Two supports, front and rear, lift a load tray above a tracked chassis. One design should serve both places. Datum: the chassis top at the machine's middle.

The front place has M8 threads at 160 and 238 mm on each side; the rear has only the outer pair, as plain 9 mm holes with M8 nuts beneath. On top, a flat bar 520 mm long will be welded on, with its underside 141 mm above the chassis. The tracks' inner edges are 590 mm apart, and at the rear place they rise above the chassis.

With the load at the rear and the brakes on, the rear support carries 4.1 kN down and the front one is pulled up with 1.7 kN; each takes 530 N fore and aft. On a side slope it takes 500 N sideways. Chassis and support are separate weldments, so expect their holes to differ a little. Outdoor use, 200 a year.

A strip of S235, 40 x 8 mm, bent twice, gives foot and both posts without a weld at the bottom. With the bar on top it becomes a closed frame, which is what resists the sideways load.

Then each post takes 250 N over half its height: 250 x 70.5 = 17.6 N m on 427 mm3, or 41 MPa. Fore and aft the strip stands on edge, 40 mm deep, and 265 N x 141 mm gives 18 MPa. Pulled up, each post lifts with 850 N, about 43 mm outside its bolt: 36.6 N m, or 116 MPa beside the bolt's hole.

Over its bends the foot is 563 mm wide, 14 mm clear of each track. The posts lean inward by 13 degrees, so the gap grows to 42 mm at the top, with room for the bar's ends.

All four holes are in every piece, at 10.5 mm for M8, which takes up the difference between the weldments. The rear support leaves the inner pair empty.

The model, in build123d:

```python
"""Stand. Flat bar bent to a foot and two posts that lean inward."""

from math import radians, tan
from build123d import *

SIDES = (-1, 1)
M8_LOOSE = 10.5
TRAY_Z = 480
STIFFENER_T = 4
CHASSIS_Y = 288
CHASSIS_TOP = 327
PLATE_T = 6
INNER_Y = CHASSIS_Y - PLATE_T
STAND_W, STAND_T, STAND_R, STAND_LEAN = 40, 8, 10, 13
STAND_BOLT_Y = (160, 238)  # the rear stand uses the outer pair only
STAND_TOP = TRAY_Z - STIFFENER_T
BASE = (Align.CENTER, Align.CENTER, Align.MIN)


def shifted(points, d):
    """The polyline that runs d to the left of the given one."""
    ways = [(Vector(b) - Vector(a)).normalized() for a, b in zip(points, points[1:])]
    lefts = [Vector(-w.Y, w.X) for w in (ways[0], *ways, ways[-1])]
    return [tuple(Vector(p) + (a + b) * (d / (1 + a.dot(b))))[:2] for p, a, b in zip(points, lefts, lefts[1:])]


def nearest(sketch, point):
    return sketch.vertices().sort_by_distance((*point, 0))[0]


def folded(points, t, r, plane):
    """Section of a folded sheet that lies to the left of the points, with inside radius r."""
    other = shifted(points, t)
    with BuildSketch(plane) as section:
        Polygon(*points, *other[::-1], align=None)
        for a, b, c, inner in zip(points, points[1:], points[2:], other[1:]):
            left = (Vector(b) - Vector(a)).cross(Vector(c) - Vector(b)).Z > 0
            fillet(nearest(section, inner), r if left else r + t)
            fillet(nearest(section, b), r + t if left else r)
    return section.sketch


rise = STAND_TOP - STAND_T - CHASSIS_TOP
foot = INNER_Y + STAND_T / 2
head = foot - rise * tan(radians(STAND_LEAN))
with BuildPart() as stand:
    extrude(folded([(-head, rise), (-foot, 0), (foot, 0), (head, rise)], STAND_T, STAND_R, Plane.YZ), STAND_W / 2, both=True)
    with Locations(*[(0, side * y) for side in SIDES for y in STAND_BOLT_Y]):
        Cylinder(M8_LOOSE / 2, STAND_T, align=BASE, mode=Mode.SUBTRACT)

result = stand.part
```
